The rotor of a drone motor carries 28 magnets round a fixed stator. Design the ring that holds them and closes their magnetic circuit.

The stator is 62 mm across. The air gap is 0.5 mm and the magnets are 2 mm thick and about 6.3 mm wide, with a gap field near 1 T. Measured up from the motor's mounting face, the magnets stand from 11 to 26 mm and the windings begin at 7.5 mm. The bell above has a 66.95 mm spigot from 28 to 31 mm, under a 70 mm shoulder; the ring is bonded there.

A fixed clamp stands 36.5 mm from the axis, and the ring passes it at up to 5,600 rpm. Dew and pollen reach the outside. Make it for 120 motors a year.

Stator, two gaps and two magnets add up to 62 + 1 + 4 = 67 mm, which is the bore. The clamp limits the outside: at 70 mm the ring runs 1.5 mm clear of it. That leaves a 1.5 mm wall.

The wall is thin for the field. Half a magnet's flux would need about 1 x 6.3 / 2 / 1.5 = 2.1 T, which is at the limit of mild steel. Some field will leak, and the motor's torque has to be measured on the first one. A thicker wall would eat into the running gap.

The ring must be magnetic, so it is mild steel, turned from tube and painted outside against rust. It runs from 6 to 31 mm, past both ends of the magnets, and its top 3 mm slips over the bell's spigot for the bond.

The model, in CadQuery:

```python
"""Flux ring."""

import cadquery as cq

FLUX_D = 70
FLUX_BORE = 67
FLUX_Z = (6, 31)


def ring(outside, bore, height, edge=0):
    part = cq.Workplane("XY").circle(outside / 2).circle(bore / 2).extrude(height)
    if edge:
        part = part.faces("|Z").edges().chamfer(edge)
    return part


result = ring(FLUX_D, FLUX_BORE, FLUX_Z[1] - FLUX_Z[0], 0.3).translate((0, 0, FLUX_Z[0]))
```
